Behind a servo motor's housing, this part carries the rear bearing, a brake and a resolver. Distances run from the housing's rear face, which has a 56 mm bore, sealed by a 53 × 1.5 mm O-ring, and a 62 mm square outline. The outline's corners are relieved at 6 mm radius round the motor's four mounting screws, which stand on a 52 mm square. A 10 × 26 × 8 bearing starts 3 mm in front of that face and floats against a wave washer 1.4 mm high behind it; it brings 255 N radially. Behind it the shaft carries a 13.5 mm sleeve. The brake, 52 mm across, seats 5 mm in front, is centred in the bearing's bore, and is held by three M3 screws from behind at 22.7 mm radius, one of them at a flat's middle; it reacts 1.7 N m. The resolver, 37 mm across, rests its ears 11.5 mm behind, with two M3 screws at 21.7 mm radius, 90° to either side of that brake screw. A cover with a 52 mm bore seats 10.5 mm behind on a 52 × 1.5 mm O-ring. Four M3 through screws and four M3 cover screws lie at 32 mm radius: seen from behind, the through screws 31° anticlockwise of the flats' middles, the cover screws 31° clockwise. The maker needs 4,000 a year.

Bearing, brake, resolver and cover must share one axis, so all their seats are turned on one casting. A356 is gravity die-cast with 1 mm of stock.

- A 55.98 mm spigot, 5 mm long with an O-ring groove, centres the shield in the housing.
- The 26 mm bearing bore is open to the front, so its first 2 mm also centre the brake.
- A lip with a 20 mm bore backs the wave washer and lets the shaft through.
- The 37 mm recess centres the resolver but stays 0.3 mm clear of its end, so that it seats on its ears.
- Three pockets are cored 11 mm deep from the front. Ribs 7 mm wide between them take the brake's screws, and the bearing keeps a 3.5 mm wall.
- The resolver's threads run through 5.5 mm of metal into the pockets.
- A 1 mm high pilot centres the cover, inside a groove for its O-ring.

The model, in CadQuery:

```python
"""Rear shield.

z = 0 is the spigot's front end, 5 mm in front of the housing's rear face, and z runs to the rear. Values named _AT are distances behind the motor's mounting face.
"""

import math
import cadquery as cq

MOUNT_PITCH = 52
DRAFT_OUT, DRAFT_IN = 2, 3
CAST_STOCK = 1
RIB_W = 7
POCKET_R = 1.5
SHIELD_POCKET = (16.5, 24.5)
SHIELD_POCKET_DEEP = 11
M3, M3_CORE, M3_CLEAR = 3, 2.5, 3.4
TAP_DEEP, DRILL_DEEP = 7, 8.5
LEAD_IN = 0.5
BODY = 62
RELIEF_R = 6  # clears the heads of the mounting screws
BODY_EDGE_R = 1.5
HOUSING_AT, HOUSING_L = 12, 105.5
HOUSING_BORE = 56
SPIGOT_PLAY = 0.02  # on the diameter, between the spigot and the housing's bore
TIE_R = 32
TIE_ANGLE = 31
BODY_RING = (53, 1.5)
RING_GROOVE_W, RING_GROOVE_DEEP, RING_LAND = 2.1, 1.15, 1.5
REAR_BEARING = (10, 26, 8, 15.1)  # 6000 C3
WAVE_HIGH = 1.4
SHIELD_SPIGOT, SHIELD_T, COVER_PILOT_H = 5, 15.5, 1
SHIELD_AT = HOUSING_AT + HOUSING_L - SHIELD_SPIGOT
REAR_BEARING_AT = SHIELD_AT + 2
WAVE_AT = REAR_BEARING_AT + REAR_BEARING[2]
LIP_BORE = 20
BRAKE_SCREW_R = 22.7
RESOLVER_D = 37
RESOLVER_AT = SHIELD_AT + SHIELD_T - 1
RESOLVER_SCREW_R = 21.7
COVER_BORE = 52
COVER_PLAY = 0.1


def tan(degrees):
    return math.tan(math.radians(degrees))


def polar(radius, degrees):
    return radius * math.cos(math.radians(degrees)), radius * math.sin(math.radians(degrees))


def circle_of(radius, count, start=0):
    return [polar(radius, start + 360 * k / count) for k in range(count)]


TIE_SPOTS = circle_of(TIE_R, 4, TIE_ANGLE)
COVER_SPOTS = circle_of(TIE_R, 4, -TIE_ANGLE)
BRAKE_SPOTS = circle_of(BRAKE_SCREW_R, 3)
RESOLVER_SPOTS = circle_of(RESOLVER_SCREW_R, 2, 90)


def half_section(points):
    """A closed outline of (diameter, z) corners, to revolve about z."""
    return cq.Workplane("XZ").polyline([(d / 2, z) for d, z in points]).close()


def tapped_hole(d, core, tapped, drilled):
    """A blind thread that runs down from z = 0, with its core hole and the drill's point."""
    return half_section(
        [(0, 0), (d, 0), (d, -tapped), (core, -tapped), (core, -drilled), (0, -drilled - core / 2 / tan(70))]
    ).revolve(360, (0, 0, 0), (0, 1, 0))


def body_outline(grow=0):
    """The motor's square section with its four corners relieved."""
    a, b = BODY / 2 + grow, MOUNT_PITCH / 2 - RELIEF_R + grow
    corners = [(a, -b), (a, b), (b, b), (b, a), (-b, a), (-b, b), (-a, b), (-a, -b), (-b, -b), (-b, -a), (b, -a), (b, -b)]
    return (
        cq.Sketch()
        .polygon([*corners, corners[0]])
        .vertices("not (<X or >X or <Y or >Y)")
        .fillet(RELIEF_R - grow)
        .reset()
        .vertices("<X or >X or <Y or >Y")
        .fillet(BODY_EDGE_R + grow)
        .reset()
    )


def cored_pockets(mouth, floor, radii):
    """Three kidney pockets between a hub, a rim and the ribs that take screws."""
    outline = (
        cq.Sketch()
        .circle(radii[1])
        .circle(radii[0], mode="s")
        .parray(sum(radii) / 2, 0, 360, 3)
        .rect(radii[0], RIB_W, mode="s")
        .reset()
        .vertices()
        .fillet(POCKET_R + 0.5)
        .reset()
    )
    return (
        cq.Workplane("XY", origin=(0, 0, mouth))
        .placeSketch(outline)
        .extrude(floor - mouth, taper=DRAFT_IN)
        .faces(">Z")
        .edges()
        .fillet(POCKET_R - 0.3)
    )


def spigot(d, tip, seat):
    """Corners of a spigot with its lead-in and O-ring groove, from its tip to the face that it seats on."""
    way, d = math.copysign(1, seat - tip), d - SPIGOT_PLAY
    near, far, floor = tip + way * RING_LAND, tip + way * (RING_LAND + RING_GROOVE_W), d - 2 * RING_GROOVE_DEEP
    return [(d - 2 * LEAD_IN, tip), (d, tip + way * LEAD_IN), (d, near), (floor, near), (floor, far), (d, far), (d, seat)]


SHIELD_TOP = SHIELD_T + COVER_PILOT_H
SHIELD_FLOOR = WAVE_AT + WAVE_HIGH - SHIELD_AT
SHIELD_RESOLVER = RESOLVER_AT - SHIELD_AT - 0.3  # the resolver seats on its ears, clear of this floor
COVER_GROOVE = sum(BODY_RING)  # mean diameter; the cover's 52 mm ring is a size under, so that it clings to the inner wall when the cover is off

seat, pilot = REAR_BEARING[1], COVER_BORE - COVER_PLAY

# turned all over, but for the outline and the pockets
turned = half_section(
    [
        (seat + 2 * LEAD_IN, 0),
        *spigot(HOUSING_BORE, 0, SHIELD_SPIGOT),
        (2 * BODY, SHIELD_SPIGOT),
        (2 * BODY, SHIELD_T),
        (pilot, SHIELD_T),
        (pilot, SHIELD_TOP - 0.3),
        (pilot - 0.6, SHIELD_TOP),
        (RESOLVER_D + 0.6, SHIELD_TOP),
        (RESOLVER_D, SHIELD_TOP - 0.3),
        (RESOLVER_D, SHIELD_RESOLVER),
        (LIP_BORE, SHIELD_RESOLVER),
        (LIP_BORE, SHIELD_FLOOR),
        (seat, SHIELD_FLOOR),
        (seat, LEAD_IN),
    ]
).revolve(360, (0, 0, 0), (0, 1, 0))

shield = (
    cq.Workplane("XY", origin=(0, 0, SHIELD_TOP))
    .placeSketch(body_outline((SHIELD_TOP - SHIELD_SPIGOT) * tan(DRAFT_OUT)))
    .extrude(-SHIELD_TOP, taper=DRAFT_OUT)
    .intersect(turned)
    .cut(cored_pockets(-CAST_STOCK, SHIELD_POCKET_DEEP, SHIELD_POCKET))
)

cover_groove = (
    cq.Workplane("XY", origin=(0, 0, SHIELD_T))
    .circle((COVER_GROOVE + RING_GROOVE_W) / 2)
    .circle((COVER_GROOVE - RING_GROOVE_W) / 2)
    .extrude(-RING_GROOVE_DEEP)
)
clearance_holes = cq.Workplane("XY").pushPoints(TIE_SPOTS + BRAKE_SPOTS).circle(M3_CLEAR / 2).extrude(SHIELD_TOP)
resolver_holes = (
    cq.Workplane("XY", origin=(0, 0, SHIELD_POCKET_DEEP))
    .pushPoints(RESOLVER_SPOTS)
    .circle(M3 / 2)
    .extrude(SHIELD_TOP)
)
shield = shield.cut(cover_groove).cut(clearance_holes).cut(resolver_holes)

cover_hole = tapped_hole(M3, M3_CORE, TAP_DEEP - 1, DRILL_DEEP - 1)
for x, y in COVER_SPOTS:
    shield = shield.cut(cover_hole.translate((x, y, SHIELD_T)))

result = shield
```
